A small servo needs a cover under its circuit board. Four screws pull it up and clamp the whole case through it.

Datum: centre of the joint face, y toward the lead, z up; mm.

- Body above: foot 38.6 x 18.9, wall 1.0, stepped back 0.45 on the inside, 0.55 high, between the corners. Posts of 2.1 radius stand round the screws.
- Screws: 2 mm shanks at (±7.4, ±17.25), heads 3.7 across and 1.1 high. Heads must not stand out below.
- Board: 16.4 wide, from y -18.05 to 17.15, underside at z 0.3, with parts hanging to z -1.0.
- Lead grommet: sits in a 5.7 wide slot in the body's +y wall, down to z 0. The cover closes the slot and squeezes the rubber.
- The cover passes a 39.5 x 19.5 cut-out and may be 5 mm deep.
- 100,000 a year.

The case screws bear on this cover, so it is moulded in stiff glass-filled nylon. At 2 mm it uses less than half the depth allowed.

A dish 1.1 mm deep clears the parts under the board by 0.1 mm and leaves a 0.9 mm floor. The rim round it is 1.5 mm wide and should catch the board on three sides in a knock, but as drawn it comes too late: the board is 0.3 mm above it, so the lowest parts strike the floor first. The cover must grow 0.4 mm downward, to 2.4 mm, with the dish 1.5 mm deep and the corners cut back 1.6 mm. The parts then clear the same 0.9 mm floor by 0.5 mm, and the rim catches the board first.

Each corner is cut back 1.2 mm from below, so the 1.1 mm screw heads stay inside the underside. That leaves 0.8 mm under each head, with a 2.2 mm hole.

Lips 0.4 mm thick and 0.5 mm high locate the cover in the body's step. They stop short of the corners, and are left out across the grommet's slot so that the flat joint face can press on the rubber. The outside tapers in toward the bottom, so it releases from the mould and enters the cut-out easily.

The part in build123d (millimetres):

```python
"""Bottom cover. Z = 0 is its underside; the joint face, the brief's datum, is at Z = 2."""

from math import radians, tan
from build123d import *

DRAFT = 0.5
SLOPE = tan(radians(DRAFT))
WALL = 1.0
RIB = 0.9
BLEND = 0.3  # inside corners
SLIP = 0.05  # gap between faces that only locate
LENGTH = 38.3
WIDTH = 18.6
CORNER_R = 1.3
Z_COVER = 2
Z_SEAM = 23
LIP_T, LIP_H = 0.4, 0.5
COVER_FLOOR, COVER_RIM = 0.9, 1.5
RECESS, RECESS_H, RECESS_R = 4.1, 1.2, 1.5  # at each corner, for a screw head
SCREW_INSET = 1.9
SCREW_X, SCREW_Y = WIDTH / 2 - SCREW_INSET, LENGTH / 2 - SCREW_INSET
POST_R = 2.1
Z_TAB = 26.4
SEAM_GROW = (Z_SEAM - Z_TAB) * SLOPE
FOOT_GROW = SEAM_GROW + (Z_SEAM - Z_COVER) * SLOPE
BOARD_T = 0.8
Z_BOARD = 2.3
Z_BOARD_TOP = Z_BOARD + BOARD_T
CASE_SCREW = (2, 28, 0.6, 3.7, 1.1)
CLEAR = 0.2  # of a screw's hole, over the screw's diameter
CORE_D = 1.1
Z_LEAD = Z_BOARD_TOP + CORE_D / 2  # level with the board and just over the cover's joint face, so that the case tilts lead first into its cut-out
NOTCH_W, NOTCH_H = 5.6, 2 * (Z_LEAD - Z_COVER)
CORNERS = [(i * SCREW_X, j * SCREW_Y) for i in (-1, 1) for j in (-1, 1)]


def level(z):
    return Plane.XY.offset(z)


def rim(shape, z):
    """The edges of a shape that lie flat at height z."""
    return shape.edges().filter_by(Plane.XY).filter_by_position(Axis.Z, z - 0.001, z + 0.001)


def outline(z, grow):
    """The case's outline at height z, grown all round."""
    with BuildSketch(level(z)) as sketch:
        RectangleRounded(WIDTH + 2 * grow, LENGTH + 2 * grow, CORNER_R + grow)
    return sketch.sketch


def lips(z, grow, thickness, short):
    """Four strips inside a rectangle that is grown from the case's outline; they end short of the screw posts."""
    with BuildSketch(level(z)) as sketch:
        with GridLocations(WIDTH + 2 * grow - thickness, 0, 2, 1):
            Rectangle(thickness, 2 * (SCREW_Y - POST_R - short))
        with GridLocations(0, LENGTH + 2 * grow - thickness, 1, 2):
            Rectangle(2 * (SCREW_X - POST_R - short), thickness)
    return sketch.sketch


def grommet_notch():
    with BuildPart() as pocket:
        with BuildSketch(level(Z_COVER)):
            with Locations((0, LENGTH / 2)):
                Rectangle(NOTCH_W + 2 * SLIP, 4 * WALL)
        extrude(amount=NOTCH_H, taper=DRAFT)
    return pocket.part


with BuildPart() as part:
    extrude(outline(Z_COVER, FOOT_GROW), -Z_COVER, taper=2 * DRAFT)
    fillet(rim(part, 0), 0.2)

    # Dish for the parts under the board; in a knock they strike its floor before its rim can catch the board
    with BuildSketch(level(Z_COVER)):
        Rectangle(WIDTH + 2 * (FOOT_GROW - COVER_RIM), LENGTH + 2 * (FOOT_GROW - COVER_RIM))
        with GridLocations(WIDTH, LENGTH, 2, 2):
            RectangleRounded(2 * (RECESS + RIB), 2 * (RECESS + RIB), RECESS_R + RIB, mode=Mode.SUBTRACT)
    extrude(amount=COVER_FLOOR - Z_COVER, taper=2 * DRAFT, mode=Mode.SUBTRACT)
    fillet(rim(part, COVER_FLOOR), BLEND)

    # Locating lips, left out where the grommet sits
    extrude(lips(Z_COVER, FOOT_GROW - WALL + LIP_T, LIP_T, 0.5), LIP_H)
    add(grommet_notch(), mode=Mode.SUBTRACT)

    # Corner recesses and screw holes
    with BuildSketch():
        with GridLocations(WIDTH + 2 * FOOT_GROW, LENGTH + 2 * FOOT_GROW, 2, 2):
            RectangleRounded(2 * RECESS, 2 * RECESS, RECESS_R)
    extrude(amount=RECESS_H, taper=2 * DRAFT, mode=Mode.SUBTRACT)
    with Locations(*CORNERS):
        Hole((CASE_SCREW[0] + CLEAR) / 2)

result = part.part
```
